- Job: an ornamental gold-coloured collar between a trophy cup's stem and its bowl. It carries the clamping force and stops the bowl from turning.
- Datum: the stem's top face, on the axis.
- Stem: a neck 27 mm across over its last 6 mm, with a 21.6 mm bore. Four slots, 1.7 mm wide and 2.5 mm deep, are cut in its end at 0, 90, 180 and 270°.
- At radius 12 mm, midway between two slots, a moulding nib may stand 0.2 mm above the stem's face. Any pair of slots may be the one.
- Bowl: a flat steel floor, 0.6 mm thick and 27 mm across, lies at 10 mm up. It has four 4.3 mm holes at radius 8.5 mm, in line with the slots, and a 22 mm washer on top.
- An M6 rod passes through.
- Loads: 460 N squeeze, 2 N·m twist.
- Indoors, 0 to 35 °C; 5,000 a year.

The twist has to cross a floor only 0.6 mm thick. Four pips, 4 mm across, enter its holes. They are 0.5 mm high, so the washer clamps the floor and never rides on them. At 2 N·m each takes 59 N, or 29 MPa on its side, which ABS can stand.

ABS, moulded and metallised, also gives the ornament: a rounded ring 34 mm across and 32 beads above it. The piece is cored from below, so the ring isn't a solid lump and the top is 2.5 mm thick.

The core forms a socket that drops over the stem's neck with 0.2 mm of clearance at the seat, and four keys for its slots. The seat bears on about 140 mm², so 460 N gives 3.3 MPa. Four pockets in it, 2.6 mm wide and 0.5 mm deep, clear the stem's nib by 0.3 mm whichever way the keys go in.

The part in CadQuery (millimetres):

```python
"""Capital. z = 0 is the middle of its ring, 2 mm below the stem's top face."""

import math

import cadquery as cq

DRAFT, RIB_DRAFT = 1.5, 0.5
GATE_ROOM = 0.8  # keeps a gate's nib, up to 0.5 high, off the next piece
ROD_HOLE = 6.6  # ISO 273 clearance for M6
SPIGOT_PLAY = 0.3
KEYS, KEY_W, KEY_PLAY, STEM_SLOT_H = 4, 1.4, 0.3, 2.5
KEY_OUT, KEY_H = 2.5, 15  # a key stands out from the inside wall and runs up until it meets it
PIP_D = 4
PIP_H = 0.5
PIP_CIRCLE = 8.5
FLUTE_PITCH = 30
STEM_TURN = FLUTE_PITCH / 2
STEM_TOP_R = 13.5
STEM_GATE_R = 12
DIMPLE_DEPTH = 0.3
CAPITAL_H = 12
CAPITAL = [(17, -4, 3.8), (17, 4, 3.8), (12, 4), (11.8, CAPITAL_H, 0.5)]
BEADS, BEAD_CIRCLE, BEAD = 32, 11.5, [(1.6, 3.5), (1.5, 8, 1.4)]
CAPITAL_WALL, CAPITAL_SEAT, CAPITAL_PLAY = 2.5, 2, 0.2
NIB_POCKET_D = 2.6  # in the seat over the stem's gate, one for each way that the keys go in
CAPITAL_ROOM = [(9.5, CAPITAL_H - CAPITAL_WALL, 1), (10, CAPITAL_SEAT, 0.5),
                (STEM_TOP_R + CAPITAL_PLAY, CAPITAL_SEAT, 0.3), (STEM_TOP_R + SPIGOT_PLAY, -4)]


def section(corners):
    """The upright face between these corners and the axis, ready to revolve."""
    start, end = (0, corners[0][1]), (0, corners[-1][1])
    sketch = cq.Sketch().polygon([start, *[c[:2] for c in corners], end, start])
    for x, z, *radius in corners:
        if radius:
            corner = cq.selectors.NearestToPointSelector((x, z, 0))
            sketch = sketch.vertices(corner).fillet(radius[0]).reset()
    return cq.Workplane("XZ").placeSketch(sketch)


def revolved(corners):
    """The section between these corners and the axis, turned about the axis."""
    return section(corners).revolve(360, (0, 0, 0), (0, 1, 0))


def keys(bore_r, z=0):
    """The keys inside a bore."""
    spread = 2 * KEY_H * math.tan(math.radians(RIB_DRAFT))
    key = (
        cq.Workplane("XY")
        .rect(2 * KEY_OUT, KEY_W)
        .workplane(offset=KEY_H)
        .rect(2 * KEY_OUT + spread, KEY_W + spread)
        .loft(ruled=True)
        .val()
    )
    return (
        cq.Workplane("XY", origin=(0, 0, z + KEY_PLAY))
        .polarArray(bore_r, 0, 360, KEYS)
        .eachpoint(lambda loc: key.moved(loc), useLocalCoordinates=True)
    )


bead = revolved(BEAD).val()
beads = (
    cq.Workplane("XY")
    .polarArray(-BEAD_CIRCLE, 180 / BEADS, 360, BEADS)
    .eachpoint(lambda loc: bead.moved(loc), useLocalCoordinates=True)
)

# hollow, with keys
room = revolved(CAPITAL_ROOM).cut(keys(STEM_TOP_R, CAPITAL_SEAT - STEM_SLOT_H))

nib_pockets = (
    cq.Workplane("XY", origin=(0, 0, CAPITAL_SEAT))
    .polarArray(STEM_GATE_R, STEM_TURN + FLUTE_PITCH, 360, KEYS)
    .circle(NIB_POCKET_D / 2)
    .extrude(GATE_ROOM - DIMPLE_DEPTH, taper=DRAFT)
)

pips = (
    cq.Workplane("XY", origin=(0, 0, CAPITAL_H))
    .polarArray(PIP_CIRCLE, 0, 360, KEYS)
    .circle(PIP_D / 2)
    .extrude(PIP_H, taper=RIB_DRAFT)
)

rod_hole = cq.Workplane("XY").circle(ROD_HOLE / 2).extrude(CAPITAL_H + PIP_H)

capital = (
    revolved(CAPITAL)
    .union(beads)
    .cut(room)
    .cut(nib_pockets)
    .union(pips)
    .cut(rod_hole)
)

result = capital
```
